- Carries the roller that tightens a pool robot's drive belt, and is reset by hand when the belt stretches.
- Datum: the side frame's flat outer face, at the bolt's axis.
- Frame: a slot 6.8 mm wide lets a square-necked M6 bolt slide 15 mm. Teeth 0.75 mm high at 1.5 mm pitch run across the slot on the face round it.
- Bearing: bore 12 mm, width 8 mm, to sit from 18 to 26 mm out.
- Roller: hollow towards the frame, 55 mm across inside from 6.5 mm out. Its web, with a 24 mm hole, starts at 15.5 mm and must not drift inward off the bearing.
- Load: belt pull of about 300 N across the peg, at 22 mm out and at about 45° to the slot.
- Always wet, with grit.
- Needed: 6,000 a year.

The peg has to slide, then stay put under 300 N. I give it a 36 mm square foot with teeth that match the frame's, so the teeth hold the peg along the slot. Across the slot they hold nothing: there about 210 N of the pull rest on the bolt, by the friction of its clamping and, if the foot slips, by its neck between the slot's sides. One tooth is a 1.5 mm step of adjustment.

From the foot rises a 16.5 mm post with a shoulder at 18 mm, then a 12 mm spigot for the bearing. The bolt passes through the middle, and its nut closes the stack. At the top of the 4.5 mm foot the load's lever is 17.5 mm, so the post sees 5.3 Nm, about 13 MPa without counting the ribs. Glass-filled polypropylene carries that and does not corrode.

Eight ribs brace the post. They end 14.5 mm out, 1 mm short of the roller's web, and reach past its 24 mm hole, so they also stop the roller from drifting inward. Teeth, ribs and bore all draw along the peg's axis.

CAD program (CadQuery, mm):

```python
"""Tension peg. It is slid along its slot until the belt is taut; the serrations keep it there.

The frame's flat outer face is at z = 212, the bolt's axis is the z axis, and x runs along the slot.
"""

import math
import cadquery as cq

DRAFT = 0.6
FRAME_OUT = 212
TENSION_SEAT = 230
PEG_FOOT = 36
PEG_FOOT_TOP = 216.5
SERRATION = 1.5
BEARING_BORE = 12
BEARING_W = 8


def tan(angle):
    return math.tan(math.radians(angle))


def level(z):
    return cq.Workplane("XY", origin=(0, 0, z))


def serrations(count, half):
    """Teeth on the frame's outer face, and the frame under them: count of them each way along x; half is half their length in y."""
    teeth = [(k * SERRATION / 2, FRAME_OUT + k % 2 * SERRATION / 2) for k in range(-2 * count, 2 * count + 1)]
    points = [(teeth[0][0], FRAME_OUT - 1), *teeth, (teeth[-1][0], FRAME_OUT - 1)]
    return cq.Workplane("XZ").polyline(points).close().extrude(half, both=True)


half = PEG_FOOT / 2
foot = (
    level(FRAME_OUT)
    .placeSketch(cq.Sketch().rect(PEG_FOOT, PEG_FOOT).vertices().fillet(6))
    .extrude(PEG_FOOT_TOP - FRAME_OUT, taper=DRAFT)
)
peg = level(FRAME_OUT).circle(16.5 / 2).extrude(TENSION_SEAT - FRAME_OUT, taper=DRAFT)
bearing_seat = level(TENSION_SEAT).circle(BEARING_BORE / 2).extrude(BEARING_W)

# these ribs brace the peg, and keep the roller on its bearing
rib_start, rib_end = 7, half - 0.5
ribs = (
    level(PEG_FOOT_TOP - 1)
    .polarArray((rib_start + rib_end) / 2, 0, 360, 8)
    .rect(rib_end - rib_start, 2.4)
    .extrude(TENSION_SEAT - 3.5 - (PEG_FOOT_TOP - 1), taper=DRAFT)
)

# the bolt hole is 6.3 across at the top and widens towards the frame
hole_depth = TENSION_SEAT + BEARING_W - (FRAME_OUT - 1)
bolt_hole = (
    level(FRAME_OUT - 1)
    .circle(6.3 / 2 + hole_depth * tan(DRAFT))
    .extrude(hole_depth, taper=DRAFT)
)

result = (
    foot.union(peg)
    .union(bearing_seat)
    .union(ribs)
    .cut(serrations(13, half + 1))
    .cut(bolt_hole)
)
```
